The saddle of a gear shaping machine slides on two flat ways. Its front is an open casting with the depth-setting gears inside, and chips and cutting oil land in front of it. This part closes that front and backs the wipers. Positions are from the lower left corner of the saddle's front face.

- Front face: 676 × 194 mm, with an opening from x = 20 to 656 and z = 31 to 174.
- Threads for the cover, M6: (35, 183), (350, 183), (664, 183), (666, 50), (33, 15).
- Ways: x = 116 to 232 and 508 to 607, their tops at z = 10. The saddle slides along them, and nothing rigid may touch them.
- Two way wipers and a rubber apron are mounted in front. Their M5 screws run through into the saddle: x = 174 and 557.5, each with one 38 mm to either side, at z = 23; x = 276, 370 and 464 at z = 24.
- The operator wipes the front by hand.
- 40 a year.

A flat plate with the outline of the saddle's face does the job. It is cut from 6 mm mild steel and needs no bending.

The thickness suits flush screws. The countersink for an M6 head is 3.7 mm deep and leaves 2.3 mm of steel under it, so a rag passes over the five heads.

The lower edge has one notch, 495 mm wide and 11 mm high, that spans both ways. It clears their tops by 1 mm and their outer sides by 2 mm. The felts and the apron in front cover most of what the notch leaves open. Their nine screws pass through 5.5 mm holes into the casting, so the plate only backs the wipers and does not have to hold their threads.

The front outline is broken by 0.5 mm, because a hand meets it in cleaning. Over the casting's opening the plate is whole, and all fourteen screws pass outside it. Even one open 12 mm hole there would let chips and cutting oil into the room of the depth-setting gears.

CAD program (build123d, mm):

```python
"""Saddle plate. Its back lies on z = 0, and y points up; the lower left corner of the saddle's front face is at x = -368, y = 622."""

from functools import cache
from build123d import *

LEFT, RIGHT, FRONT, BACK, DOWN, UP = (Vector(v) for v in ((-1, 0, 0), (1, 0, 0), (0, -1, 0), (0, 1, 0), (0, 0, -1), (0, 0, 1)))
ADD = Mode.ADD
CUT = Mode.SUBTRACT
STANDING, HANGING = (Align.CENTER, Align.CENTER, Align.MIN), (Align.CENTER, Align.CENTER, Align.MAX)


def grid(us, vs):
    return [(u, v) for u in us for v in vs]


def seat(at, out, across=None):
    """The place of a piece whose z points along out; on a wall its y points up unless across gives its x."""
    if across is None:
        across = RIGHT if abs(Vector(out).Z) > 0.99 else UP.cross(Vector(out))
    return Plane(at, x_dir=across, z_dir=out).location


class Screws:
    """A set of screws: spots on the joint face at seat, and grip from there to the heads."""

    def __init__(self, standard, d, length, seat, spots, grip):
        self.standard, self.d, self.length = standard, d, length
        self.seat, self.spots, self.grip = seat, spots, grip

    def on(self, frame):
        return [frame.inverse() * self.seat * Pos(u, v) for u, v in self.spots]


CLEAR = {3: 3.4, 4: 4.5, 5: 5.5, 6: 6.6, 8: 9, 10: 11, 12: 13.5, 16: 17.5, 20: 22}
COUNTERBORE = {5: 10, 6: 11, 8: 14, 10: 18, 12: 20, 16: 26, 20: 33}
EDGE_BREAK = 0.5
WAY_Z = 632
WAY_UNDER = 600
LEFT_WAY = (-252, -136)
RIGHT_WAY = (140, 239)
TABLE_Y = -135
SADDLE_X = (-368, 308)
SADDLE_Y = (-391, 330)
SADDLE_Z = (622, 816)
PLATE_T = 6
SHEET = 2
SADDLE = Pos(0, TABLE_Y, 0)
SUNK = "ISO10642"
PAN = "ISO7045"
PLATE_SCREWS = Screws(SUNK, 6, 16, SADDLE * seat((0, SADDLE_Y[0], 0), FRONT), [(-333, 805), (-18, 805), (296, 805), (298, 672), (-335, 637)], PLATE_T)
WIPER_SCREWS = [Screws(PAN, 5, 25, SADDLE * seat((sum(way) / 2, SADDLE_Y[0], WAY_Z), FRONT), grid((-38, 0, 38), (13,)), PLATE_T + 8) for way in (LEFT_WAY, RIGHT_WAY)]
APRON_SCREWS = Screws(PAN, 5, 25, SADDLE * seat((2, SADDLE_Y[0], 646), FRONT), grid((-94, 0, 94), (0,)), PLATE_T + 6)


def plane_of(axis, at):
    """The plane across an axis; its two coordinates are the other axes in the order x, y, z."""
    return {"x": Plane.YZ.offset(at), "y": Plane.XZ.offset(-at), "z": Plane.XY.offset(at)}[axis]


def pull(sketch, axis, span, mode):
    way = {"x": RIGHT, "y": BACK, "z": UP}[axis]
    extrude(plane_of(axis, min(span)) * sketch, amount=max(span) - min(span), dir=way, mode=mode)


def block(x, y, z, r=0, axis="z", mode=ADD):
    """A block between limits, with radius r on the edges along the axis."""
    span, u, v = {"x": (x, y, z), "y": (y, x, z), "z": (z, x, y)}[axis]
    with BuildSketch() as s:
        with Locations((sum(u) / 2, sum(v) / 2)):
            if r:
                RectangleRounded(abs(u[1] - u[0]), abs(v[1] - v[0]), r)
            else:
                Rectangle(abs(u[1] - u[0]), abs(v[1] - v[0]))
    pull(s.sketch, axis, span, mode)


def pocket(x, y, z, r=0, axis="z"):
    block(x, y, z, r, axis, CUT)


def clearance(screws, frame=None, sunk=0):
    """Clearance holes for a set of screws in a piece that lies at frame (their seat, if left out)."""
    d, grip = screws.d, screws.grip
    with Locations(*screws.on(screws.seat if frame is None else frame)):
        Cylinder(CLEAR[d] / 2, grip, align=STANDING, mode=CUT)
        with Locations((0, 0, grip)):
            if screws.standard == "ISO10642":
                Cone(d / 2, 1.12 * d, 0.62 * d, align=HANGING, mode=CUT)
            if sunk:
                Cylinder(COUNTERBORE[d] / 2, sunk, align=STANDING, mode=CUT)


def break_rim(part, end=-1):
    """Breaks the edges round a piece's highest faces, or round its lowest."""
    chamfer([edge for face in part.faces().group_by(Axis.Z)[end] for edge in face.outer_wire().edges() if edge.length > 2 * SHEET], EDGE_BREAK)


@cache
def make_saddle_plate():
    with BuildPart() as p:
        block(SADDLE_X, SADDLE_Z, (0, PLATE_T), 4)
        pocket((LEFT_WAY[0] - 2, RIGHT_WAY[1] + 2), (WAY_UNDER, WAY_Z + 1), (0, PLATE_T))
        break_rim(p)
        for screws in (PLATE_SCREWS, *WIPER_SCREWS, APRON_SCREWS):
            clearance(screws, PLATE_SCREWS.seat)
    return p.part


result = make_saddle_plate()
```
